Inside each column of a bag sealer stands a Tr20 lift screw. Needed: the part that holds the screw's upper bearing and stops the carriage at its highest point. The datum is the screw's axis, at the height where the carriage's slide stops.

- Bearing: 6002 (15 x 32 x 9 mm), its underside 11 mm up. The 20 mm screw reaches it from below.
- A sprocket hub, 28 mm in diameter, turns with the screw from 20.6 mm up.
- Column: inside faces 49 mm to front and rear. Its lips lie 19 mm from the axis, with a 72 mm slot between them.
- Opposite the slot, 24 mm from the axis, lies the face of a tab that is to be clamped to the column's wall. Two M8 bolts come through it, 30 mm either side of the axis and 13 mm up.
- Stop load: 7 kN upward, from a hand forcing the crank.
- Dry, enclosed. 1,200 a year.

A bearing seat, a stop and a clamp in one small space call for a solid block. It is milled from S235 plate and zinc-plated, which is enough inside a dry column. The bearing's seat is bored in the first set-up.

- The body is 42 x 96 x 22 mm and clears the column's lips and side walls by 1 mm.
- Toward the slot, a flat face would leave only 2 mm of wall round the 32 mm bearing. The block bulges 3 mm toward the slot there, which makes it 5 mm.
- The seat is 11 mm deep for a 9 mm bearing. The sprocket's hub dips into the rest.
- Below the seat a 26 mm bore passes the screw and leaves a 3 mm ledge under the bearing.
- Two M8 threads, 19 mm deep, let the bolts draw the block outward, so that it clamps the tab against the column. No nut has to be held inside.
- The flat underside meets the slide.

The part in CadQuery (millimetres):

```python
"""Top block. Carries the lift screw's upper bearing, 6002, and clamps the beam's tab."""

import cadquery as cq

SIDES = (-1, 1)
M7 = 0.01
LEAD_IN = 0.4
PITCH = {2.5: 0.45, 3: 0.5, 4: 0.7, 5: 0.8, 6: 1, 8: 1.25}  # ISO 261 coarse threads
BEARINGS = {  # ISO 15: bore, outside, width
    606: (6, 17, 6), 6001: (12, 28, 8), 6002: (15, 32, 9), 6004: (20, 42, 12), 6201: (12, 32, 10), 6900: (10, 22, 6),
}
SEAT_BORE = 26
CHAIN_PITCH = 9.525
BASE_L = 750
SIDE_W = 80
SIDE_X = (BASE_L - SIDE_W) / 2
COLUMN_X = SIDE_X
COLUMN_W = 52
COLUMN_D = 104
COLUMN_T = 3
COLUMN_IN = COLUMN_X - COLUMN_W / 2
COLUMN_OUT = COLUMN_X + COLUMN_W / 2
COLUMN_ROWS = 60
BEAM_BOLT_Z = 1221
LIFT_SPAN = 69.5  # between the screws, in chain pitches
SCREW_X = LIFT_SPAN * CHAIN_PITCH / 2
TOP_SEAT = 11
TOP_BLOCK_Z = 1208
TOP_BLOCK_H = 22
END_BLOCK_PLAY, END_BLOCK_R, END_BLOCK_TAPS = 1, 5, 19  # gap to the column, corner radius, depth of the threads
BULGE, BULGE_ROOT, BULGE_CREST, BULGE_R = 3, 40, 24, 10  # the wall round the bearing, in the column's slot


def column_block(height, face, bolt_z):
    """A block inside the column, round the lift screw, whose axis is x = y = 0; its underside is z = 0.
    Two M8 bolts draw its outer face to face, which is counted from the machine's middle, as SCREW_X is."""
    inner, outer = COLUMN_IN + COLUMN_T + END_BLOCK_PLAY - SCREW_X, face - SCREW_X
    d = COLUMN_D / 2 - COLUMN_T - END_BLOCK_PLAY
    half = [(outer, d), (inner, d), (inner, BULGE_ROOT / 2), (inner - BULGE, BULGE_CREST / 2)]
    bolts = [(s * COLUMN_ROWS / 2, 0) for s in SIDES]
    return (
        cq.Workplane("XY")
        .polyline(half + [(x, -y) for x, y in half[::-1]])
        .close()
        .extrude(height)
        .edges("|Z").edges("not(>Y or <Y)").fillet(BULGE_R)
        .edges("|Z and (>Y or <Y)").fillet(END_BLOCK_R)
        # blind threads, with the core hole three pitches deeper
        .copyWorkplane(cq.Workplane("YZ", origin=(outer, 0, bolt_z)))
        .pushPoints(bolts).hole(8, END_BLOCK_TAPS)
        .pushPoints(bolts).hole(round(8 - PITCH[8], 1), END_BLOCK_TAPS + 3 * PITCH[8])
    )


# the bearing's seat, M7, with a lead-in
result = (
    column_block(TOP_BLOCK_H, COLUMN_OUT - 2 * COLUMN_T, BEAM_BOLT_Z - TOP_BLOCK_Z)
    .copyWorkplane(cq.Workplane("XY", origin=(0, 0, TOP_BLOCK_H)))
    .pushPoints([(0, 0)])
    .cboreHole(SEAT_BORE, BEARINGS[6002][1] - M7, TOP_SEAT)
    .faces(">Z").edges("%CIRCLE").edges(cq.selectors.RadiusNthSelector(-1))
    .chamfer(LEAD_IN)
)
```
